- What it does: closes the bottom of a quadcopter's board stack, lands on the ground, and holds the ends of the stack's screws.
- Datum: floor, z = 0, at the stack's centre.
- Screws: four M2, 0.4 pitch, coming from above on a 25.5 mm square; tips end at z = 0.2.
- Cage: rests at z = 2.5, with a 0.6 mm floor and 3.6 mm holes round the screws.
- Grommets above it have 3.4 mm recesses, open up to z = 4.3, to be centred.
- The video board above needs air from below.
- Propeller discs begin 20 mm from the centre, facing each side.
- Load: an 88 g craft landing at 50 g, 43 N; constant vibration.
- 4,000 a year.

The plate is foot and nut in one, so it needs a tough plastic that takes a formed thread. Moulded nylon does both, and the formed thread grips the screw against vibration without a nut.

Each screw runs into the outer end of an open slot, 1.6 mm wide and 4.4 mm long on the diagonal. The thread is therefore missing on the inward side. To make up for that, a collar 1.8 mm high stands on the 2.5 mm plate, which gives 4.3 − 0.2 = 4.1 mm of thread. The same collar, 3.4 mm across, centres the cage and the grommet.

The outline is a 32.8 mm square with rounded corners, which puts material outside the screws. Its sides curve in to 13.7 mm from the centre, saving mass and keeping further from the propellers. A 10 mm square window lets air up to the board.

The model, in FreeCAD:

```python
"""Guard plate."""

import FreeCAD as App
import Part
from FreeCAD import Vector
from math import cos, radians, sin, sqrt

STACK_PITCH = 25.5
GUARD_T, GUARD_HALF, GUARD_WAIST, GUARD_R, GUARD_WINDOW = 2.5, 16.4, 13.7, 2.3, 10
GUARD_SLOT_L, GUARD_SLOT_W = 2.8, 1.6  # between the centres of its ends; as wide as the screw's pilot
COLLAR_D, COLLAR_H = 3.4, 1.8  # on top of each slot's outer end: it lengthens the thread, and centres the cage and a grommet
EDGE = 0.1


def turned(u, v, angle):
    """The point (u, v) of a frame that is turned by angle."""
    a = radians(angle)
    return Vector(u * cos(a) - v * sin(a), u * sin(a) + v * cos(a), 0)


STACK_HOLES = [(u * STACK_PITCH / 2, v * STACK_PITCH / 2) for u, v in ((1, -1), (1, 1), (-1, 1), (-1, -1))]


def hollow_square(half, waist, r):
    """A square with round corners whose sides curve in to waist."""
    c, lean = half - r, 20
    x, y = c - r * sin(radians(lean)), c + r * cos(radians(lean))
    edges = []
    for a in (0, 270, 180, 90):
        edges.append(Part.Arc(turned(-x, y, a), turned(0, waist, a), turned(x, y, a)).toShape())
        edges.append(Part.Arc(turned(x, y, a), turned(c + r / sqrt(2), c + r / sqrt(2), a), turned(y, x, a)).toShape())
    return Part.Face(Part.Wire(edges))


def slot(start, end, width, height):
    """An upright slot along x, between the centres of its ends."""
    r = width / 2
    edges = [
        Part.LineSegment(Vector(start, -r, 0), Vector(end, -r, 0)).toShape(),
        Part.Arc(Vector(end, -r, 0), Vector(end + r, 0, 0), Vector(end, r, 0)).toShape(),
        Part.LineSegment(Vector(end, r, 0), Vector(start, r, 0)).toShape(),
        Part.Arc(Vector(start, r, 0), Vector(start - r, 0, 0), Vector(start, -r, 0)).toShape(),
    ]
    return Part.Face(Part.Wire(edges)).extrude(Vector(0, 0, height))


outline = hollow_square(GUARD_HALF, GUARD_WAIST, GUARD_R)
guard = outline.extrude(Vector(0, 0, GUARD_T))

window = Part.makeBox(GUARD_WINDOW, GUARD_WINDOW, GUARD_T, Vector(-GUARD_WINDOW / 2, -GUARD_WINDOW / 2, 0))
window = window.makeFillet(1, [e for e in window.Edges if e.BoundBox.ZLength > GUARD_T / 2])
guard = guard.cut(window)

collars = [Part.makeCone(COLLAR_D / 2, COLLAR_D / 2 - EDGE, COLLAR_H, Vector(u, v, GUARD_T)) for u, v in STACK_HOLES]
guard = guard.multiFuse(collars).removeSplitter()

reach = STACK_PITCH / sqrt(2)
cutter = slot(reach - GUARD_SLOT_L, reach, GUARD_SLOT_W, GUARD_T + COLLAR_H)
for angle in (45, 135, 225, 315):
    guard = guard.cut(cutter.rotated(Vector(0, 0, 0), Vector(0, 0, 1), angle))

result = guard.removeSplitter()
Part.show(result)
```
